Background: this part closes the underside of a micro servo, round its circuit board. Measure from the middle of the base, x toward the output, z up.
- It goes base first through a 23.4 x 12.6 mm cut-out, lead included.
- Middle case at z 9.5, 23 x 12.2 mm, with a recess 7.7 x 11.2 x 0.6 mm, corner radius 1.1 mm, centred at x 3.8 for location.
- Motor, 8 (x) x 10 mm at x -6.1, reaches down to z 5.0.
- Board at z 4.2 to 5.0, x -9.8 to 9.4, 9 mm wide, 5.4 mm at its ends; components beneath, as much depth as possible. A PET film 13.8 x 8.2 x 0.1 mm, glued to the floor, insulates them from the case.
- Three 1.1 mm cores, 3.4 mm wide together, leave toward +x at z 5.55, already soldered, through a rubber grommet 6.1 mm wide that needs a seat at z 3.2.
- Four M1.4 x 20 screws at x ±10.2, y ±4.7, heads 2 x 0.5 mm, must not stand below the base. Their threads in the cover run from z 18.6 to 22.7.
- Yearly need: 50,000.

The lead decides the output end. It is soldered before the case closes, so it cannot be threaded through a hole. A channel 4.4 mm wide at the rim runs down the whole end wall and is open to the inside above z 3.2, where the lead drops in. Below the lead the channel is 1.15 to 1.3 mm deep, enough for the 1.1 mm cores to fold flat within the body. A sill about 1 mm thick closes it toward the board and carries the grommet.

The case is die-cast A380, because the channel, the corner reliefs and the drafted room all come from the die. The rim, tongues, motor room and screw holes are milled afterwards.

The floor is 1 mm thick, which leaves 3.2 mm under the board, or 3.1 mm above the film. Screw seats lie 0.8 mm deep at the motor end and 2.2 mm at the output end, so all heads stay inside the base and the screws engage 2.2 and 3.6 mm of thread. Two tongues, 0.5 mm high, locate the part in the middle case.

The model, in FreeCAD:

```python
"""Bottom case."""

import math
import FreeCAD as App
import Part
from FreeCAD import Vector

LENGTH, WIDTH = 23.0, 12.2
LOWER_SEAM = 9.5
DRAFT = 1.0
CORE_DRAFT = 3.0
CORNER_R = 0.5
EDGE_R = 0.2
SEAM_BREAK = 0.1
RELIEF_X, RELIEF_Y, RELIEF_R = 8.6, 3.3, 1.3
RELIEF_DEPTH = {-1: 0.8, 1: 2.2}  # motor end, output end
STAGES = {  # module, pinion, wheel
    1: (0.2, 9, 47),
    2: (0.2, 11, 49),
    3: (0.25, 11, 37),
    4: (0.3, 10, 30),
}
CENTRES = {n: module * (pinion + wheel) / 2 for n, (module, pinion, wheel) in STAGES.items()}
OUTPUT_X = 5.5
PIN_X = OUTPUT_X - CENTRES[4]
MOTOR_X = PIN_X - CENTRES[1]
SMALL_LEAD_IN = 0.1
WALL, ROOM_R, FLOOR_R, SHELF = 1.0, 0.8, 0.5, 3.2
DECK_UNDER = 17.0
POST_X, POST_Y = 8.8, 3.4  # where the corner posts round the screws begin
TONGUE_LENGTH, TONGUE_X, TONGUE_Y, TONGUE_HEIGHT, TONGUE_PLAY = 6.0, 3.8, 5.6, 0.5, 0.04
SCREW_X = 10.2
SCREW_Y = 4.7
SCREW_HOLE_D = 1.5
CORNERS = [(end, side) for end in (-1, 1) for side in (-1, 1)]
SCREWS = [(end * SCREW_X, side * SCREW_Y) for end, side in CORNERS]
MOTOR_D = 10.0
MOTOR_FLATS = 8.0
MOTOR_LENGTH = 12.0
MOTOR_CORNER_R = 1.6
BOARD_TOP = DECK_UNDER - MOTOR_LENGTH
TAIL_FLOOR, TAIL_PLAY = BOARD_TOP - 0.3, 0.15  # the motor's room in the bottom case
CHANNEL_WIDTH, SILL_X, SILL_R = 4.4, 9.15, 0.7  # the channel in the end wall, and the inside of the sill behind it


def lean(height, angle):
    return height * math.tan(math.radians(angle))


def edges_at(shape, z):
    return [e for e in shape.Edges if abs(e.CenterOfMass.z - z) < 0.001]


def rounded(outline, r, z, inset=0.0):
    """A wire at height z round a square-cornered, anticlockwise outline, its corners rounded by r, then moved inwards by inset."""
    points = [Vector(x, y, z) for x, y in outline]
    arcs = []
    for i, point in enumerate(points):
        before = (point - points[i - 1]).normalize()
        after = (points[(i + 1) % len(points)] - point).normalize()
        turn = before.cross(after).z  # 1 at an outer corner, -1 at an inner one
        centre = point + (after - before) * r
        radius = r - turn * inset
        arcs.append((
            centre - after * radius,
            centre + (before - after) * (radius / math.sqrt(2)),
            centre + before * radius,
        ))
    edges = []
    for arc, following in zip(arcs, arcs[1:] + arcs[:1]):
        edges.append(Part.LineSegment(arc[2], following[0]).toShape())
        edges.append(Part.Arc(*following).toShape())
    return Part.Wire(edges)


def drafted(outline, r, z, height, angle):
    """A rounded outline extruded up (or down, by a negative height), narrowing on its way by the draft angle."""
    start = rounded(outline, r, z)
    end = rounded(outline, r, z + height, lean(abs(height), angle))
    return Part.makeLoft([start, end], True, True)


def rectangle(length, width, x=0.0, y=0.0):
    a, b = length / 2, width / 2
    return [(x - a, y - b), (x + a, y - b), (x + a, y + b), (x - a, y + b)]


def room_outline(post_x, post_y, inset, end=None):
    """The inside of the case, between its four corner posts; end cuts it short at the output end."""
    x, y = LENGTH / 2 - WALL - inset, WIDTH / 2 - WALL - inset
    px, py = post_x - inset, post_y - inset
    end = end or x
    return [
        (-px, -y), (px, -y), (px, -py), (end, -py), (end, py), (px, py),
        (px, y), (-px, y), (-px, py), (-x, py), (-x, -py), (-px, -py),
    ]


def motor_body(height, grow=0.0):
    flats = MOTOR_FLATS + 2 * grow
    body = Part.makeCylinder(MOTOR_D / 2 + grow, height)
    body = body.common(Part.makeBox(flats, 2 * MOTOR_D, height, Vector(-flats / 2, -MOTOR_D, 0)))
    return body.makeFillet(MOTOR_CORNER_R + grow, edges_at(body, height / 2))


def end_wall_x(z):
    """The inside of the bottom case's end wall, which goes on down to the base as the floor of the lead's channel."""
    return LENGTH / 2 - WALL - lean(LOWER_SEAM - z, CORE_DRAFT)


def lead_channel(top):
    """Open from the base to the rim. The lead folds into it when the servo goes through its mounting cut-out."""
    side = Part.Face(Part.makePolygon([
        Vector(end_wall_x(0), -WIDTH / 2, 0),
        Vector(LENGTH, -WIDTH / 2, 0),
        Vector(LENGTH, -WIDTH / 2, top),
        Vector(end_wall_x(top), -WIDTH / 2, top),
        Vector(end_wall_x(0), -WIDTH / 2, 0),
    ])).extrude(Vector(0, WIDTH, 0))
    # The channel's sides are broken at the rim
    seam = top - SEAM_BREAK
    low = CHANNEL_WIDTH / 2 + lean(LOWER_SEAM, DRAFT)
    high = CHANNEL_WIDTH / 2 + lean(LOWER_SEAM - seam, DRAFT)
    rim = CHANNEL_WIDTH / 2 + lean(LOWER_SEAM - top, DRAFT) + SEAM_BREAK
    front = Part.Face(Part.makePolygon([
        Vector(0, -low, 0),
        Vector(0, low, 0),
        Vector(0, high, seam),
        Vector(0, rim, top),
        Vector(0, -rim, top),
        Vector(0, -high, seam),
        Vector(0, -low, 0),
    ])).extrude(Vector(2 * LENGTH, 0, 0))
    return side.common(front)


def bottom_skin(top):
    seam = top - SEAM_BREAK
    more = lean(seam - LOWER_SEAM, DRAFT)
    outline = rectangle(LENGTH + 2 * more, WIDTH + 2 * more)
    skin = drafted(outline, CORNER_R + more, seam, -seam, DRAFT)
    skin = skin.makeFillet(EDGE_R, edges_at(skin, 0))
    # Broken edge round the rim
    skin = skin.fuse(drafted(outline, CORNER_R + more, seam, SEAM_BREAK, 45 - DRAFT / 2))
    # Corner reliefs for the screw heads
    for end, side in CORNERS:
        seat = rectangle(WIDTH, WIDTH, end * (RELIEF_X + WIDTH / 2), side * (RELIEF_Y + WIDTH / 2))
        skin = skin.cut(drafted(seat, RELIEF_R, RELIEF_DEPTH[end], -SHELF, -CORE_DRAFT))
    # Channel for the lead
    return skin.cut(lead_channel(top))


def board_room():
    """The cored room of the bottom case; under the board its corner posts widen round the reliefs, and a sill closes the channel."""
    inset = lean(LOWER_SEAM - SHELF, CORE_DRAFT)
    upper = room_outline(POST_X, POST_Y, -lean(WALL, CORE_DRAFT))
    lower = room_outline(RELIEF_X - WALL + inset, RELIEF_Y - WALL + inset, inset, SILL_X)
    room = drafted(upper, ROOM_R, LOWER_SEAM + WALL, SHELF - LOWER_SEAM - WALL, CORE_DRAFT)
    well = drafted(lower, SILL_R, SHELF, WALL - SHELF, CORE_DRAFT)
    well = well.makeFillet(FLOOR_R, edges_at(well, WALL))
    return room.fuse(well).removeSplitter()


case = bottom_skin(LOWER_SEAM)

# A tongue on each long wall enters the middle case
tongue_y = TONGUE_Y - TONGUE_PLAY
tongue = Part.makeBox(
    TONGUE_LENGTH, 2 * tongue_y, TONGUE_HEIGHT,
    Vector(TONGUE_X - TONGUE_LENGTH / 2, -tongue_y, LOWER_SEAM),
)
tongue = tongue.makeChamfer(SMALL_LEAD_IN, edges_at(tongue, LOWER_SEAM + TONGUE_HEIGHT))
case = case.fuse(tongue).removeSplitter()
case = case.cut(board_room())

# Room for the motor's tail, and screw passages
tail = motor_body(LOWER_SEAM - TAIL_FLOOR, TAIL_PLAY)
case = case.cut(tail.translated(Vector(MOTOR_X, 0, TAIL_FLOOR)))
for x, y in SCREWS:
    case = case.cut(Part.makeCylinder(SCREW_HOLE_D / 2, LOWER_SEAM + 2, Vector(x, y, -1)))

result = case.removeSplitter()
Part.show(result)
```
